Four pulleys in a car window regulator each turn on one of these, and the same piece is where the rail is screwed to the door.

- Pulley: 13 mm bore, hub 7.5 mm long, its outer end at the floor of a recess 20.8 mm across. It must turn freely and stay on.
- Rail: 1.9 mm steel. The hole in it may be any shape, up to 12 mm across.
- Door: an M6 screw comes up through the panel from behind the rail, and no spanner can reach the other side. The rail stands on a pad 30 mm across.
- Load: 960 N sideways from the rope, 5.1 mm above the rail's upper face.
- Must stay fixed in the rail before the unit is fitted.
- Wet, -40 to +85 °C; 200,000 a year.

At 200,000 a year this is a cold-headed part, in C10C steel, pierced, tapped M6 and zinc plated.

The journal is 12.65 mm, for 0.35 mm of running play. The 20 mm head sits 7.8 mm above the rail, so the hub has 0.3 mm of end play in all. Under the journal a hexagon 9.85 mm across flats fits a 10 mm hexagonal hole. It takes the screw's torque, so nobody has to hold the head.

The tail is hollow, with a 7.3 mm bore, so it can be rolled over behind the rail into a 13.5 mm rim. That rim is 1.2 mm thick and stands on the door's pad. The hollow tail is the weakest section. If it carried the side load alone, 960 N × 6 mm over about 61 mm³ gives some 94 MPa, which is modest for headed steel, and in the door the screw shares the load. The M6 thread begins above the tail and is about 8.5 mm long.

The model, in FreeCAD:

```python
"""Axle."""

from math import cos, radians, sin

import FreeCAD as App
import Part
from FreeCAD import Vector

SHEET = 1.9
PULLEY_BORE = 13
HEAD_D = 20
HEAD_T = 2
HEAD_Z = 7.8
RUN_PLAY = 0.35
AXLE_HEX, HEX_PLAY, TAIL_D, TAIL_BORE, RIM_D, RIM_T = 10, 0.15, 9.7, 7.3, 13.5, 1.2  # a hexagon in the rail takes the screw's torque; the tail is rolled over behind it
DOOR_SCREW = 6  # thread for the door's M6 screws


def axle_body(tail):
    """The axle, with this half section under the rail."""
    journal, top, bore = (PULLEY_BORE - RUN_PLAY) / 2, HEAD_Z + HEAD_T, DOOR_SCREW / 2
    section = [
        (bore, 0), (TAIL_BORE / 2, -SHEET / 2), *tail, (TAIL_D / 2, 0),
        (journal, 0), (journal, HEAD_Z), (HEAD_D / 2, HEAD_Z), (HEAD_D / 2, top),
        (bore + 1.3, top), (bore, top - 1.3),
    ]
    points = [Vector(x, 0, z) for x, z in section]
    face = Part.Face(Part.makePolygon(points + points[:1]))
    axle = face.revolve(Vector(0, 0, 0), Vector(0, 0, 1), 360)
    head_edge = [
        e for e in axle.Edges
        if isinstance(e.Curve, Part.Circle)
        and abs(e.Curve.Radius - HEAD_D / 2) < 1e-5
        and abs(e.Curve.Center.z - top) < 1e-5
    ]
    axle = axle.makeFillet(0.8, head_edge)

    corner_r = (AXLE_HEX - HEX_PLAY) / cos(radians(30)) / 2
    corners = [
        Vector(corner_r * cos(radians(a)), corner_r * sin(radians(a)), -SHEET)
        for a in range(0, 360, 60)
    ]
    hexagon = Part.Face(Part.makePolygon(corners + corners[:1])).extrude(Vector(0, 0, SHEET))
    hexagon = hexagon.cut(Part.makeCylinder(TAIL_D / 2 - 0.5, SHEET, Vector(0, 0, -SHEET)))
    return axle.fuse(hexagon).removeSplitter()


under = -SHEET - RIM_T

result = axle_body([
    (TAIL_BORE / 2, under + 0.6), (TAIL_BORE / 2 + 0.6, under),
    (RIM_D / 2 - 0.4, under), (RIM_D / 2, under + 0.4),
    (RIM_D / 2, -SHEET), (TAIL_D / 2, -SHEET),
])
Part.show(result)
```
